A pipe wrench needs a replaceable fixed jaw, whose teeth hold steel pipe while a moving jaw presses from the other side. It sits on a flat seat 20 mm wide that runs 30.5 mm from its front corner, the datum, to a shoulder at the rear. A slot in the seat, 7 mm wide and 13.5 mm deep, with a 0.5 mm chamfer round its mouth, is open in front and ends in a half round 21 mm from the datum; a 5 mm spring pin crosses it 6.5 mm from the datum and 7 mm deep. The moving jaw's toothed face opens 8° from the seat toward the front, and the two toothed faces must open by 5°. At its closest it is 11 mm from the seat in front and 7 mm at the rear. The pipe presses with 10 kN on the seat and drags 4.9 kN rearward. The pin must carry none of that drag. Expect grit and rain, and 50,000 pieces a year.

Teeth that bite steel pipe must be hard, and the block behind them tough, so this is 42CrMo4, drop forged as a plain blank, milled, drilled, hardened to 53 HRC and phosphated.

The block is 30 by 20 mm and tapers by 3°, from 7.8 mm high in front to 6.2 mm at the rear. That turns the 8° between seat and moving jaw into the 5° asked for.

The rearward drag goes through a lug, 6.8 mm thick and 12.5 mm deep, whose round end bears on the end of the slot: 4,900 / (12 × 6.8) = 60 MPa. The block stops 0.5 mm short of the shoulder. The lug's hole is 5.6 mm, so the 5 mm pin has 0.3 mm of play all round and only keeps the jaw on.

Eleven teeth at 2.9 mm pitch are 1.5 mm deep. Their steep flanks face the front, against the pipe's drag, and the long flanks let it skip on the return stroke.

The model, in CadQuery:

```python
"""Heel jaw."""

from math import cos, radians, sin, tan
import cadquery as cq

JAW_T = 20
HEEL_L = 30
HEEL_H = 7.8
HEEL_WEDGE = 3
LUG_T = 6.8
LUG_H = 12.5
LUG_CHAMFER = 1
LUG_ROOT = 0.5
LUG_L = 21  # the lug's round end bears on the slot's end and takes the thrust along the seat
PIN_AT = (7, 6.5)
LUG_HOLE = 5.6  # clear of the pin, which only keeps the jaw on
TOOTH_PITCH, TOOTH_ANGLE, TOOTH_BACK, TEETH = 2.9, 76, 32, 11
TOOTH_DEPTH = TOOTH_PITCH / (1 / tan(radians(TOOTH_BACK)) - 1 / tan(radians(TOOTH_BACK + TOOTH_ANGLE)))
TOOTH_ROOT = (TOOTH_DEPTH, TOOTH_DEPTH / tan(radians(TOOTH_BACK)))
RUN_OUT = 8  # the first long flank runs on so far from its root, and ends clear of the block
STOCK = 1


def tooth_gaps():
    """What is cut from a jaw whose tips lie on the y axis; the steep flanks look toward -y."""
    depth, root = TOOTH_ROOT
    zigzag = [p for k in range(TEETH) for p in ((depth, k * TOOTH_PITCH + root), (0, (k + 1) * TOOTH_PITCH))]
    x, y = depth - RUN_OUT * sin(radians(TOOTH_BACK)), root - RUN_OUT * cos(radians(TOOTH_BACK))
    return (
        cq.Workplane("XY")
        .polyline([(x, y), *zigzag, (x, TEETH * TOOTH_PITCH)])
        .close()
        .extrude(JAW_T, both=True)
    )


gaps = tooth_gaps().rotate((0, 0, 0), (0, 0, 1), -HEEL_WEDGE).translate((-HEEL_H, 0, 0))
lug = (
    cq.Workplane("YZ")
    .moveTo(0, -LUG_T / 2)
    .lineTo(LUG_L - LUG_T / 2, -LUG_T / 2)
    .threePointArc((LUG_L, 0), (LUG_L - LUG_T / 2, LUG_T / 2))
    .lineTo(0, LUG_T / 2)
    .close()
    .extrude(LUG_H)
)
pin_hole = cq.Workplane("XY").moveTo(*PIN_AT).circle(LUG_HOLE / 2).extrude(JAW_T, both=True)

result = (
    cq.Workplane("XY")
    .box(HEEL_H + STOCK, HEEL_L, JAW_T, centered=(False, False, True))
    .translate((-HEEL_H - STOCK, 0, 0))
    .union(lug)
    .faces(">X")
    .edges("<Y")
    .chamfer(LUG_CHAMFER)
    .edges(cq.selectors.BoxSelector((-LUG_ROOT, 1, -LUG_T), (LUG_ROOT, LUG_L + 1, LUG_T)))
    .fillet(LUG_ROOT)
    .cut(gaps)
    .cut(pin_hole)
)
```
